Edge trims leave our slitter through a telescopic tube. Two outer pipes fit over a middle one: one stays put on it, the other slides by up to 105 mm, and both must be locked by hand. The part wanted gives the locking screw its hold at the inner end of an outer pipe.

The outer pipe is stainless, 88.9 mm outside with a 2 mm wall. It has a 6.6 mm hole for the screw, 7 mm from its end. The middle pipe is 84.5 mm outside; on one of the two joints the screw's tip runs in a groove 0.8 mm deep. The screw is an M6 set screw, 10 mm long, and must not stand out.

Moving film passes 54.8 mm from the tubes' axis. The blower works at 3400 Pa, so it pushes a pipe with no more than 0.0034 × 5660 mm² = 19 N. Two per machine, 80 a year.

The pipe's wall is 2 mm, only two turns of an M6 thread. A ring round it adds 7.9 mm of thread, enough to clamp the middle pipe firmly against 19 N and careless hands.

The outside diameter is caught between the screw and the film. With its tip on the 84.5 mm pipe, a 10 mm screw ends 52.25 mm from the axis. The ring reaches 52.5 mm, so the screw is just sunk, and the film passes 2.3 mm away.

The bore is 89.2 mm and slips over the pipe. The ring is 14 mm wide with the thread in its middle, so it ends flush with the pipe when the holes line up. Its outer edges are chamfered by 1 mm.

It is turned from tube and parted off, then tapped. Like the pipe it is stainless 304, so the two weld together without a filler for mixed metals.

The part in CadQuery (millimetres):

```python
"""Trim collar."""

import cadquery as cq

TRIM_D = 88.9
TRIM_COLLAR_D, TRIM_COLLAR_T = 105, 14

collar = (
    cq.Workplane("XY")
    .circle(TRIM_COLLAR_D / 2)
    .extrude(TRIM_COLLAR_T / 2, both=True)
    .faces("|Z")
    .edges()
    .chamfer(1)
    .faces(">Z")
    .workplane()
    .hole(TRIM_D + 0.3)
)

result = collar.cut(cq.Workplane("YZ").circle(6 / 2).extrude(TRIM_COLLAR_D))
```
